Above a launcher's feed rotor, this part leads a heap of 40 mm balls, up to 2.7 N in all, into the rotor's pockets and lets only the ball in a pocket fall through the drop hole. From the rotor's axis and the level that balls slide on: the rotor is 75 mm in radius with its top 28 mm up, rising to a central cone 26.5 mm in radius; pockets and the 44 mm hole, at the rear, lie at 51 mm radius, the hole drawn out 4 mm toward the axis, and seated balls reach 40 mm. The hopper round it is a cone, 82 mm in radius at that level and 103 mm at 80 mm up, with bosses for 2.2 mm screws 66 mm up, at 95 mm radius and 67.5°, 157.5°, 202.5° and 292.5° from the front. Seen from above, the rotor turns anticlockwise; a soft leaf with two 3 mm pegs will be fixed at the side of the hole that the pockets come to; 20,000 a year.

In the bare cone the lowest balls would rest with their centres 74 mm out, 23 mm beyond the pockets, and could arch there. The part is therefore a funnel with an upright throat of 77 mm radius, which holds those centres within 57 mm. Above the throat it slopes out at 48° to the hopper's wall.

A gabled roof covers the hole. On the pockets' circle the hole spans 25.5° each way and the roof 32°. Its eaves are 42.5 mm up, so a seated ball passes with 2.5 mm to spare, and both slopes fall 11° so that balls above roll off. It starts 27 mm out, beside the cone.

Moulded PP is slippery and tough enough at 1.4 to 1.9 mm, with 1.3 mm at the throat's foot under the roof and about 2 mm in the roof. The mould's cavity forms every face that balls touch. Wells sink the four screws below the funnel's surface, and two holes in the roof take the leaf's pegs.

CAD program (OpenSCAD, mm):

```openscad
/* Guard. A funnel whose upright throat keeps the lowest balls over the pockets, and in it a gabled roof over the drop hole: only the ball in the pocket falls */

$fn = 96;
ROUND_FN = 360;  // for the large radii
eps = 0.01;

DRAFT = 0.5;
WALL = 2;
DRUM_Z = 157;
DRUM_H = 133;
HOPPER_Z = DRUM_Z + DRUM_H;
NECK_R = 80.8;
BAND_R = 112;
BAND_Z = 122;
FLARE = (BAND_R - NECK_R) / BAND_Z;
DECK_Z = 304;
ROTOR_PLATE = 28;
FUNNEL_R = 77;
FUNNEL_KNEE = 53;
FUNNEL_TOP = 80;
FUNNEL_WALL = 1.6;
// the roof: its eaves, their angle each way from the rear, its inner edge and its slope
GUARD_Z = 42.5;
GUARD_SPAN = 32;
GUARD_R = 27;
GUARD_PITCH = 11;
GUARD_CIRCLE = 95;
GUARD_SEAT = 66;
GUARD_ANGLES = [67.5, 157.5, 202.5, 292.5];
WIPER_PEG_D = 3;
WIPER_PEGS = [[39, 5], [66, 8]];  // along the eave, and up from it

// The place at that angle, anticlockwise from the front.
function around(radius, angle) = [radius * sin(angle), -radius * cos(angle)];

function polar(radius, angle) = [radius * cos(angle), radius * sin(angle)];

function hopper_r(z, inset = 0) = NECK_R + FLARE * z - inset * norm([1, FLARE]);

// The arc that rounds corner b between a and c.
function rounded(a, b, c, r, n = 16) =
    let (
        u = (a - b) / norm(a - b),
        v = (c - b) / norm(c - b),
        half = acos(u * v) / 2,
        centre = b + (u + v) / norm(u + v) * r / sin(half),
        from = b + u * r / tan(half) - centre,
        to = b + v * r / tan(half) - centre,
        a0 = atan2(from[1], from[0]),
        a1 = atan2(to[1], to[0])
    )
    [for (i = [0:n]) centre + polar(r, a0 + (a1 - a0) * i / n)];

// A round boss or cored hole that narrows upwards.
module pin(d, h, draft = DRAFT) {
    cylinder(h = h, d1 = d, d2 = d - 2 * h * tan(draft));
}

module sector(r, a0, a1) {
    intersection() {
        circle(r, $fn = ROUND_FN);
        polygon([[0, 0], polar(2 * r, a0), polar(2 * r, a1)]);
    }
}

// The slope of the guard's roof that the pockets come to, that far over its underside; x runs out along the eave.
module eave(lift = 0) {
    translate([0, 0, GUARD_Z])
        rotate([GUARD_PITCH, 0, 90 - GUARD_SPAN])
            translate([0, 0, lift])
                children();
}

module below(size = 120) {
    translate([-size, -size, -size])
        cube([2 * size, 2 * size, size]);
}

// Both slopes pass through the same point over the eaves' corner, so the second lies a little lower.
module under_slopes(lift) {
    intersection() {
        eave(lift) below();
        mirror([1, 0, 0])
            eave(lift * (1 - 2 * pow(cos(GUARD_SPAN) * sin(GUARD_PITCH), 2)))
                below();
    }
}

// All that lies under the roof's two slopes, that far over their underside.
module under_roof(lift, r0, r1, draft = 0) {
    h = FUNNEL_KNEE + 3 - ROTOR_PLATE;
    intersection() {
        under_slopes(lift);
        translate([0, 0, ROTOR_PLATE])
            difference() {
                hull() {
                    translate([0, 0, -eps])
                        linear_extrude(eps)
                            sector(r1, 90 - GUARD_SPAN, 90 + GUARD_SPAN);
                    translate([0, 0, h])
                        linear_extrude(eps)
                            offset(delta = -h * tan(draft))
                                sector(r1, 90 - GUARD_SPAN, 90 + GUARD_SPAN);
                }
                translate([0, 0, -1])
                    cylinder(r = r0, h = h + 2, $fn = ROUND_FN);
            }
    }
}

// What the balls run on, from the rotor's edge up to the hopper's wall: [radius, height].
foot = [FUNNEL_R, ROTOR_PLATE];
knee = [FUNNEL_R + 0.3, FUNNEL_KNEE];
rim = [hopper_r(DECK_Z + FUNNEL_TOP - HOPPER_Z, WALL) - 1, FUNNEL_TOP];
t = FUNNEL_WALL;
outside = [
    [rim[0] + 0.35, rim[1]],
    [rim[0] + 0.3, rim[1] - 1.8],
    [knee[0] + t + 0.3, knee[1] - 0.4],
    [foot[0] + t + 0.2, foot[1]]
];

module roof() {
    difference() {
        under_roof(WALL, GUARD_R, FUNNEL_R + 1);
        under_slopes(0);
    }
}

module funnel() {
    difference() {
        rotate_extrude($fn = ROUND_FN)
            polygon(concat([foot], rounded(foot, knee, rim, 3), [rim], outside));
        // under the roof the throat is drafted the other way
        under_roof(WALL / 2, FUNNEL_R - 5, FUNNEL_R + 0.5, draft = DRAFT);
    }
}

// The wells end inside the funnel's wall.
module wells() {
    sink = [0, t / 2];
    intersection() {
        for (angle = GUARD_ANGLES)
            translate(concat(around(GUARD_CIRCLE, angle), [GUARD_SEAT]))
                pin(7.4, 12, draft = -1);
        rotate_extrude($fn = ROUND_FN)
            polygon([knee - sink, rim - sink, [rim[0], knee[1]] - sink]);
    }
}

difference() {
    union() {
        roof();
        funnel();
        wells();
    }
    for (at = WIPER_PEGS)
        eave()
            translate([at[0], at[1], -eps])
                cylinder(d = WIPER_PEG_D + 0.2, h = WALL + 2 * eps);
    for (angle = GUARD_ANGLES)  // a well sinks each screw under the balls' way
        translate(concat(around(GUARD_CIRCLE, angle), [GUARD_SEAT])) {
            translate([0, 0, t])
                pin(5, 12, draft = -1);
            translate([0, 0, -eps])
                cylinder(d = 2.5, h = t + 2 * eps);
        }
}
```
